This housing holds the drive of a retracting leg under an aircraft's lower plate. Datums: the screw axis, and the rear face of the leg's head, which the housing meets.

The gear motor is 12 wide, 10 high and 27 mm long, with a 4 mm boss and M1.6 threads 4.5 mm either side of the axis. A driver board, 12 mm wide and 1 mm thick, lies 6.2 mm above the axis. It runs from 35 mm behind the face to well in front of it, with 1.8 mm holes 32.5 mm back, 3.4 mm either side. The plate's underside is 9.5 mm above the axis, with 3.2 mm holes 5.5 mm back, 10.5 mm either side. The driver board's leads come down through a 10 mm hole in the plate, 27.5 mm back on the centre line. The head has M2.5 threads 4.5 mm below the axis, 10.7 mm either side.

A 5.6 mm ring round the shaft pushes backward with up to 310 N. We need 1,000 a year, for dry outdoor use.

Both the motor and its board can go in from above, so I mill two stacked bays from the top of a 6061-T6 block. The plate then closes them, except at its hole for the leads. The bays are 13 mm wide in a 16 mm body, which leaves 1.5 mm walls.

The front wall is also 1.5 mm. A 4.2 mm slot, open at the top, lets the motor's boss drop into place. The ring bears on what is left round the slot, about 7.2 mm², so 310 N presses with 43 MPa. That load goes into the case and its bolts, and stays out of the gearbox.

At the front the case widens to 28 mm for 11 mm of its length. These ears take the long M2.5 bolts into the head and, from above, M3 threads for the plate. The two sets of holes cross with about 3 mm of metal between them. For the board the case has two M1.6 threads at the rear.

The model, in FreeCAD:

```python
"""Motor case. x runs forward and z up from the leg's pivot: the head's rear face is at x = -31, the screw axis at y = 0, z = 9.5."""

import FreeCAD as App
import Part
from FreeCAD import Vector

CLEAR = {1.6: 1.8, 2.5: 2.7, 3: 3.2}
PITCH = {1.6: 0.35, 2: 0.4, 2.5: 0.45, 3: 0.5, 7: 1}
PIVOT_DROP = 19
HEAD_BACK = -31
HEAD_W = 28
SCREW_Z = 9.5
CASE_BACK, CASE_W, CASE_BOTTOM, CASE_WALL, CASE_EAR_L = -68, 16, 1, 1.5, 11
CASE_HANG, CASE_BOLT = (-36.5, 10.5), (10.7, 5)  # x, y of the M3 from the plate; y, z of the M2.5 into the head
MOTOR_FACE, MOTOR_BAY_Z, BAY_W = HEAD_BACK - CASE_WALL, SCREW_Z - 5.5, 13
DRIVER_Z = 15.7
DRIVER_SCREW = (-63.5, 3.4)


def block(back, front, width, bottom, height, radius=0):
    """A box centred on y = 0; a radius rounds its two upright edges at the back."""
    box = Part.makeBox(front - back, width, height, Vector(back, -width / 2, bottom))
    if radius:
        upright = [e for e in box.Edges
                   if abs(e.CenterOfMass.x - back) < 1e-6 and abs(e.CenterOfMass.y) > 1e-6]
        box = box.makeFillet(radius, upright)
    return box


def slot(a, b, width, way):
    """A slot with its end centres at a and b, extruded by way."""
    along = (b - a).normalize() * (width / 2)
    side = Vector(way).normalize().cross(along)
    edges = [
        Part.LineSegment(a - side, b - side).toShape(),
        Part.Arc(b - side, b + along, b + side).toShape(),
        Part.LineSegment(b + side, a + side).toShape(),
        Part.Arc(a + side, a - along, a - side).toShape(),
    ]
    return Part.Face(Part.Wire(edges)).extrude(way)


def drilled(d, depth):
    """A blind hole down from z = 0, with the drill's point."""
    tip = 0.18 * d
    hole = Part.makeCylinder(d / 2, depth, Vector(0, 0, -depth))
    return hole.fuse(Part.makeCone(0, d / 2, tip, Vector(0, 0, -depth - tip)))


def tapped(d, thread, depth):
    """A blind thread down from z = 0, at its major diameter, and the tap drill's hole beyond it."""
    hole = Part.makeCylinder(d / 2, thread, Vector(0, 0, -thread))
    return hole.fuse(drilled(d - PITCH[d], depth)).removeSplitter()


DRIVER_SCREWS = [(DRIVER_SCREW[0], side * DRIVER_SCREW[1]) for side in (1, -1)]
MOTOR_SCREW_Y = 4.5  # the gear motor's two M1.6 threads


def make_motor_case():
    step = HEAD_BACK - CASE_EAR_L
    height = PIVOT_DROP - CASE_BOTTOM
    case = block(CASE_BACK, step, CASE_W, CASE_BOTTOM, height, 2)
    case = case.fuse(block(step, HEAD_BACK, HEAD_W, CASE_BOTTOM, height)).removeSplitter()

    corner_x = MOTOR_FACE - 2.1
    for back, floor in ((MOTOR_FACE - 28, MOTOR_BAY_Z), (CASE_BACK + 1.2, DRIVER_Z)):  # the motor's bay, and the driver's above it
        case = case.cut(block(back, corner_x, BAY_W, floor, PIVOT_DROP, 2.1))
    reach = (16.4 - 4.2) / 2
    case = case.cut(slot(Vector(corner_x, -reach, MOTOR_BAY_Z), Vector(corner_x, reach, MOTOR_BAY_Z),
                         4.2, Vector(0, 0, PIVOT_DROP)))  # lets the gearbox's corners seat

    case = case.cut(slot(Vector(HEAD_BACK, 0, SCREW_Z), Vector(HEAD_BACK, 0, SCREW_Z + 12),
                         4.2, Vector(-CASE_WALL, 0, 0)))  # the motor's boss drops in here
    case = case.cut(block(MOTOR_FACE, HEAD_BACK, BAY_W, DRIVER_Z, PIVOT_DROP))  # the driver board passes here

    backward = Vector(-1, 0, 0)
    holes = []
    for side in (1, -1):
        holes.append(Part.makeCylinder(CLEAR[1.6] / 2, CASE_WALL,
                                       Vector(HEAD_BACK, side * MOTOR_SCREW_Y, SCREW_Z), backward))
        holes.append(Part.makeCylinder(CLEAR[2.5] / 2, CASE_EAR_L,
                                       Vector(HEAD_BACK, side * CASE_BOLT[0], CASE_BOLT[1]), backward))
        holes.append(tapped(3, 7, 9).translated(Vector(CASE_HANG[0], side * CASE_HANG[1], PIVOT_DROP)))
    for x, y in DRIVER_SCREWS:
        holes.append(tapped(1.6, 4, 5.5).translated(Vector(x, y, DRIVER_Z)))
    for hole in holes:
        case = case.cut(hole)
    return case.removeSplitter()


result = make_motor_case()
Part.show(result)
```
